At the front of a caulking gun a cup holds the nose of the sealant cartridge against the plunger's push. Lengths run back from the cup's inner floor.

- Cartridge: 49 mm outside, nozzle thread 14.7 mm. It goes in from the side at a slant, nozzle first.
- Two steel rails, 10 x 1.6 mm, lie above and below, with inner faces 51 mm apart. Their ends are 3 mm behind the floor. The cup is fixed to their outer faces.
- Push on the floor: up to 1,500 N, shared equally by the rails.
- Site use, with knocks and damp.
- Quantity: 200,000 a year.

A drawn cup has no seam, and 200,000 a year pays for the tools. I use 1.5 mm S355, drawn in one stroke, then trimmed and pierced.

The round wall is 52 mm inside, 1.5 mm clear of the cartridge all round. Two raised channels take the rails, so these narrow the room for the cartridge by only 0.5 mm above and below. Each channel is 13 mm across its corners and keeps a flat just over 10 mm wide. The cup is 14.5 mm deep overall and overlaps the rails by 10 mm.

One 4 mm hole over each rail takes a plug weld: 750 N on 12.6 mm² is 60 MPa.

The 36 mm opening gives the nozzle room to enter at a slant. Even if all 1,500 N hung on its edge, the floor would see 1,500 × 5 / (2π × 23) = 52 N·mm per mm, or 138 MPa.

The floor's inside radius is 3 mm, two thicknesses, for the draw.

CAD program (FreeCAD, mm):

```python
"""Front cup."""

import math

import FreeCAD as App
import Part
from FreeCAD import Vector

SEAT = 25.5
RAIL_T = 1.6
CUP_D, CUP_T, CUP_DEPTH, CUP_R, CUP_CHANNEL_W = 52, 1.5, 14.5, 3, 13
CUP_DIE_R, CUP_FLARE = 5, 2  # the rim is trimmed so far into the radius of the draw
CUP_OPENING = 36
PLUG_D, PLUG_X = 4, 7.5
CHANNEL_R, NECK_R = 3.5, 4  # corners of a channel, and where it meets the round wall

ORIGIN, UP = Vector(0, 0, 0), Vector(0, 0, 1)


def wall_section():
    """The wall from the edge of the flat floor to the rim, in XZ. Its inner face stands at x = 0."""
    straight_top = CUP_DEPTH - CUP_T - CUP_FLARE

    def bend(radius, angle):
        a = math.radians(angle)
        return Vector(-CUP_R + radius * math.sin(a), 0, CUP_R - radius * math.cos(a))

    def flare(radius, height):
        x = CUP_T + CUP_DIE_R - math.sqrt(radius ** 2 - height ** 2)
        return Vector(x, 0, straight_top + height)

    r_out, r_in = CUP_R + CUP_T, CUP_R
    die_out, die_in = CUP_DIE_R, CUP_DIE_R + CUP_T
    curves = [
        Part.Arc(bend(r_out, 0), bend(r_out, 45), bend(r_out, 90)),
        Part.LineSegment(bend(r_out, 90), flare(die_out, 0)),
        Part.Arc(flare(die_out, 0), flare(die_out, CUP_FLARE / 2), flare(die_out, CUP_FLARE)),
        Part.LineSegment(flare(die_out, CUP_FLARE), flare(die_in, CUP_FLARE)),
        Part.Arc(flare(die_in, CUP_FLARE), flare(die_in, CUP_FLARE / 2), flare(die_in, 0)),
        Part.LineSegment(flare(die_in, 0), bend(r_in, 90)),
        Part.Arc(bend(r_in, 90), bend(r_in, 45), bend(r_in, 0)),
        Part.LineSegment(bend(r_in, 0), bend(r_out, 0)),
    ]
    return Part.Face(Part.Wire([c.toShape() for c in curves]))


def cup_arcs():
    """The arcs of the inner wall, a round wall with a channel for each rail, counterclockwise.

    Each has its centre, its radius (negative where it bends inwards) and the
    directions, in degrees, that the wall faces at its start and end.
    """
    flat = CUP_CHANNEL_W / 2
    top = SEAT + RAIL_T
    wall_r = CUP_D / 2
    tip_x, tip_y = top - CHANNEL_R, flat - CHANNEL_R * math.tan(math.pi / 8)
    slant = (top + flat) / math.sqrt(2)  # from the axis to the slanted side of a channel
    neck = math.pi / 4 - math.acos((slant + NECK_R) / (wall_r + NECK_R))
    neck_x, neck_y = (wall_r + NECK_R) * math.cos(neck), (wall_r + NECK_R) * math.sin(neck)
    a = math.degrees(neck)
    half = [
        (Vector(tip_x, tip_y, 0), CHANNEL_R, 0, 45),
        (Vector(neck_x, neck_y, 0), -NECK_R, 45, a),
        (Vector(0, 0, 0), wall_r, a, 180 - a),
        (Vector(-neck_x, neck_y, 0), -NECK_R, 180 - a, 135),
        (Vector(-tip_x, tip_y, 0), CHANNEL_R, 135, 180),
    ]
    return half + [(Vector(-c.x, -c.y, 0), r, start + 180, end + 180) for c, r, start, end in half]


def wall_point(centre, radius, angle):
    a = math.radians(angle)
    return Vector(centre.x + radius * math.cos(a), centre.y + radius * math.sin(a), 0)


section = wall_section()
arcs = cup_arcs()
walls = []
floor_edges = []
for i, (centre, radius, start, end) in enumerate(arcs):
    # the arc itself
    profile = section.translated(Vector(radius, 0, 0)).rotated(ORIGIN, UP, start).translated(centre)
    walls.append(profile.revolve(centre, UP, end - start))
    floor_r = radius - CUP_R
    floor_end = wall_point(centre, floor_r, end)
    floor_edges.append(
        Part.Arc(
            wall_point(centre, floor_r, start),
            wall_point(centre, floor_r, (start + end) / 2),
            floor_end,
        ).toShape()
    )

    # the straight wall to the next arc, if there is one
    next_centre, next_radius, next_start, _ = arcs[(i + 1) % len(arcs)]
    p1 = wall_point(centre, radius, end)
    p2 = wall_point(next_centre, next_radius, next_start)
    if p1.distanceToPoint(p2) > 1e-4:
        walls.append(section.rotated(ORIGIN, UP, end).translated(p1).extrude(p2 - p1))
        floor_next = wall_point(next_centre, next_radius - CUP_R, next_start)
        floor_edges.append(Part.LineSegment(floor_end, floor_next).toShape())

floor = Part.Face(Part.Wire(floor_edges)).extrude(Vector(0, 0, -CUP_T))
cup = floor.multiFuse(walls).removeSplitter()

opening = Part.makeCylinder(CUP_OPENING / 2, 4 * CUP_T, Vector(0, 0, -2 * CUP_T))
# for the plug welds
plugs = Part.makeCylinder(PLUG_D / 2, 3 * SEAT, Vector(-1.5 * SEAT, 0, PLUG_X), Vector(1, 0, 0))

result = cup.cut(opening).cut(plugs)
Part.show(result)
```
